Roller conveyor legs need a head by which they bolt up under the conveyor's side member, a 3 mm steel channel with a flange 38 mm wide. The leg is a steel channel 52 mm wide and 30 mm deep; from the middle of its outer face, with y inward, the flange's edge is at y = 0, its two M8 screws come up from below at x = ±35, y = 13 mm with heads 14 mm across, and a 3 mm flare plate, 124 mm wide, stands against the leg's outer face. At two of the eight places on a conveyor a 30 mm round tube, centred at y = 15 mm, takes the leg's place; each place carries up to 500 N besides knocks from trucks, and 800 are needed a year.

One plate has to suit both the channel leg and the round tube, so it is plain: 124 x 32 x 6 mm, laser-cut from S235, which welds to either.

The length matches the flare plate, so the two can be welded along their whole width. The front edge lies at y = -3, flush with the flare's outer face, and the rear edge at y = 29.

The screws sit 9 mm outside the leg's sides, where their heads clear it by 2 mm. A 3 mm fillet would fill that gap, so the welds along the leg's sides leave out the stretch beside the heads, from y = 6 to 20 mm. With so short a lever, 500 N hardly bends the plate. The 6 mm thickness is there for knocks and to stay flat in welding. The holes are 9 mm, which lets the legs be lined up before tightening.

CAD program (CadQuery, mm):

```python
"""Leg top."""

import cadquery as cq

FEED_FLANGE = 38
LEG_HEAD = 124
LEG_TOP_T = 6
CLEAR = {3: 3.4, 4: 4.5, 5: 5.5, 6: 6.6, 8: 9, 10: 11, 12: 13.5}

LEG_SCREWS = (-35, 35)
LEG_SCREW_X = 25

pad = (
    cq.Workplane("XY", origin=(0, FEED_FLANGE - LEG_SCREW_X, 0))
    .rect(LEG_HEAD, 32)
    .extrude(LEG_TOP_T)
    .edges("|Z")
    .fillet(3)
)
pad = pad.cut(
    cq.Workplane("XY")
    .pushPoints([(x, FEED_FLANGE - LEG_SCREW_X) for x in LEG_SCREWS])
    .circle(CLEAR[8] / 2)
    .extrude(LEG_TOP_T)
)

result = pad
```
